Two optical arms of an ellipsometer hang on this upright plate, which rises 100 mm with them. On its front face, zero is level with the wafer and behind the measuring point; x right, y up.

- Arms: 60 ± 0.1° from vertical, refittable at 53° and 45°. Along each arm from zero: M6 screws at 148 and 248, 50 either side; 6 mm dowels at 168 and 238 and a plug, which needs a 21 mm hole, at 209, all 28 to the low side.
- Upright behind: M8 at x ±40, y 118 and 243; M4 at (0, 256.5) and (±42, 71).
- Guide blocks behind, each on a shim of about 0.5 mm, picked to fill the gap: M8 at (-337.5, 87), (-292.5, 119), (292.5, 87), (337.5, 119). They must find their rails.
- Laser truss in front: M4 at x -37, y 79, 104.5 and 130.
- Detector mount, 40 × 20, on the upright at (0, 80), facing forward.
- Cables behind: a hook, M4 at (325, 143) and (339, 143), and clamps, M4 at (±112, 121). The laser's wires pass through a 4 mm hole at (-69.3, 175.9).
- Threads for options, M3 at x ±7.5, y 135 and 236, and for gauges, M6 at (±150, 132.5).

Wafers pass underneath out to x ±89. Arms and truss weigh 9 kg. Yearly: 30.

The arms' angle is the plate's main duty, and dowel holes fix it. They are 6.02 mm wide and 70 mm apart, so their play turns an arm by only atan(0.02 / 70) = 0.016° of the 0.1° allowed. Each side has a full set of holes for 60°, 53° and 45°, so refitting needs no goniometer.

The screws to the upright do not square the plate. Its three M4 screws lie 97.5 mm from their common centre, and their 4.5 mm holes would let it tilt by atan(0.25 / 97.5) = 0.15°, which is too much. So before any screw is tightened, pins in the outer 60° dowel holes, 440 mm apart, are brought to one height within 0.3 mm. That leaves 0.04°, or 0.06° with the dowels' play.

The plate is milled from 6061-T6 and anodised black, with the dowel holes plugged, as the film would narrow them by 0.01 mm or more. Its back is faced first; then outline, front and dowel holes are cut in one set-up, which keeps the angles true to each other.

At 18 mm thick it leaves the M6 threads at least 15 mm deep and keeps 9.5 mm under the M8 heads, which are sunk 8.5 mm. The guide blocks' holes are 9 mm, so the blocks can shift sideways and up or down to suit their rails; fore and aft, the shims make up the gap.

Wings reach x ±347 for the guides, and an arch rises to y 268 over the upright. A notch 44 mm wide leaves the detector open. The lower edge stays some 49 mm above a level wafer.

CAD program (CadQuery, mm):

```python
"""Head plate."""

import math
import cadquery as cq

SIDES = (-1, 1)
PITCH = {1.6: 0.35, 2: 0.4, 2.5: 0.45, 3: 0.5, 4: 0.7, 5: 0.8, 6: 1, 8: 1.25}
CLEARANCE = {1.6: 1.8, 2: 2.4, 2.5: 2.9, 3: 3.4, 4: 4.5, 5: 5.5, 6: 6.6, 8: 9}
COUNTERBORE = {2: 4.4, 2.5: 5, 3: 6.5, 4: 8, 5: 10, 6: 11, 8: 15}
SLIP = 0.02
GRID = 40

SPOT_Z = 214
INCIDENCE, SPARE_INCIDENCES = 60, (53, 45)
COLUMN_X = 315
HEAD_T, HEAD_ARCH, HEAD_BLEND = 18, 268, 170
WING_X, WING_LOW, WING_HIGH, APRON_Y, NOTCH_X, NOTCH_Y = 347, 76, 187, 54, 22, 93
# (x, y) or (x, y, corner radius)
HEAD_LOWER = [(NOTCH_X, NOTCH_Y, 4.5), (NOTCH_X, APRON_Y), (80, APRON_Y, 20), (152, 15, 14), (258, WING_LOW, 20), (WING_X, WING_LOW, 2), (WING_X, WING_HIGH, 2)]
HEAD_SCREWS = [(side * GRID, y) for side in SIDES for y in (118, 243)]
CROWN_SCREW = [(0, 256.5)]
APRON_SCREWS = [(side * 42, 71) for side in SIDES]
OPTION_HOLES, OPTION_THREAD = [(side * 7.5, y) for side in SIDES for y in (135, 236)], 3
SPARE_RECESS_D, SPARE_RECESS = 12, 3
GAUGE_HOLES = [(side * 150, 132.5) for side in SIDES]
BUSH_Z = 317
WING_SCREWS = [(side * (COLUMN_X + x), BUSH_Z - SPOT_Z + side * z) for side in SIDES for x, z in ((-22.5, -16), (22.5, 16))]  # two to a block, on a diagonal
HOOK_SCREWS = [(332 + side * 7, 143) for side in SIDES]
ALIGN_X, ALIGN_Y, ALIGN_LEAN = -52, 172, 30
ALIGN_FOOT_T = 12
ALIGN_FOOT_SCREWS = [(ALIGN_X + 15, ALIGN_Y + y) for y in (-93, -67.5, -42)]
LASER_WIRE_HOLE = 4
LEAN = math.radians(ALIGN_LEAN)
LASER_WAY = (  # the laser's wires pass the foot and the head plate
    ALIGN_X - 13 * math.cos(LEAN) - 12 * math.sin(LEAN),
    ALIGN_Y - 13 * math.sin(LEAN) + 12 * math.cos(LEAN),
)
CABLE_X = 209
PLUG_HOLE_D = 21
LOW_SIDE = -28  # the y of the right arm's plug and dowels: so low, their holes for all three angles stay under the arm when it stands at 60°
SADDLE_X = 198
EARS = [(i * 50, j * 50) for i in SIDES for j in SIDES]
EAR_THREAD = 6
DOWELS = (-30, 40)
DOWEL_D = 6
CLAMP_T = 1.2
HEAD_CLAMPS = [(side * 112, 335 - SPOT_Z) for side in SIDES]


def saddle_holes(points, incidences):
    """Places on the head plate of points on the right arm's saddle, the foot that bears on this plate, and their mirror images, for each incidence."""
    holes = []
    for incidence in incidences:
        s, c = math.sin(math.radians(incidence)), math.cos(math.radians(incidence))
        for x, y in points:
            along = SADDLE_X + x
            holes += [(side * (along * s - y * c), along * c + y * s) for side in SIDES]
    return holes


ALL_INCIDENCES = (INCIDENCE, *SPARE_INCIDENCES)
EAR_HOLES = saddle_holes(EARS, [INCIDENCE])
SPARE_EAR_HOLES = saddle_holes(EARS, SPARE_INCIDENCES)
DOWEL_HOLES = saddle_holes([(x, LOW_SIDE) for x in DOWELS], ALL_INCIDENCES)
PLUG_HOLES = saddle_holes([(CABLE_X - SADDLE_X, LOW_SIDE)], ALL_INCIDENCES)


def thread_depth(d, length, grip):
    """From the face to the end of a blind thread, a pitch and a half past the screw's tip."""
    return length + math.ceil(3 * PITCH[d]) / 2 - grip


def tapped(points, d, depth, z, way):
    """Blind tapped holes from height z, up (1) or down (-1), with the drill's run-out."""
    face = cq.Workplane("XY", origin=(0, 0, z)).pushPoints(points)
    thread = face.circle(d / 2).extrude(way * depth)
    drill = (
        cq.Workplane("XY", origin=(0, 0, z))
        .pushPoints(points)
        .circle((d - PITCH[d]) / 2)
        .extrude(way * (depth + 2 * PITCH[d]))
    )
    return thread.union(drill)


# the blends run from the wings' top edges into the arch
blend_y = WING_HIGH + HEAD_BLEND
blend_x = math.sqrt((HEAD_ARCH + HEAD_BLEND) ** 2 - blend_y ** 2)
ratio = HEAD_ARCH / (HEAD_ARCH + HEAD_BLEND)
arch_x, arch_y = blend_x * ratio, blend_y * ratio

left = [(-x, y) for x, y, *_ in reversed(HEAD_LOWER)]
right = [(x, y) for x, y, *_ in HEAD_LOWER[:-1]]

plate = (
    cq.Workplane("XY")
    .moveTo(WING_X, WING_HIGH)
    .lineTo(blend_x, WING_HIGH)
    .tangentArcPoint((arch_x, arch_y), relative=False)
    .threePointArc((0, HEAD_ARCH), (-arch_x, arch_y))
    .tangentArcPoint((-blend_x, WING_HIGH), relative=False)
    .polyline(left + right, includeCurrent=True)
    .close()
    .extrude(-HEAD_T)
)
for x, y, *radius in HEAD_LOWER:
    if radius:
        for side in SIDES:
            corner = cq.selectors.NearestToPointSelector((side * x, y, -HEAD_T / 2))
            plate = plate.edges(corner).fillet(radius[0])

plate = (
    plate
    .pushPoints(HEAD_SCREWS + WING_SCREWS).cboreHole(CLEARANCE[8], COUNTERBORE[8], 8.5)
    .pushPoints(CROWN_SCREW + APRON_SCREWS).cboreHole(CLEARANCE[4], COUNTERBORE[4], 4.2)
    .pushPoints(PLUG_HOLES).hole(PLUG_HOLE_D)
    .pushPoints([LASER_WAY]).hole(LASER_WIRE_HOLE)
    .pushPoints(OPTION_HOLES).hole(OPTION_THREAD)
    .pushPoints(EAR_HOLES).hole(EAR_THREAD)
    .pushPoints(GAUGE_HOLES + SPARE_EAR_HOLES).cboreHole(EAR_THREAD, SPARE_RECESS_D, SPARE_RECESS)
    .pushPoints(DOWEL_HOLES).hole(DOWEL_D + SLIP)
)

plate = (
    plate
    .cut(tapped(ALIGN_FOOT_SCREWS, 4, thread_depth(4, 16, ALIGN_FOOT_T - 4.2), 0, -1))
    .cut(tapped(HOOK_SCREWS, 4, thread_depth(4, 14, 5.5), -HEAD_T, 1))
    .cut(tapped(HEAD_CLAMPS, 4, thread_depth(4, 8, 2 * CLAMP_T), -HEAD_T, 1))
)

result = plate
```
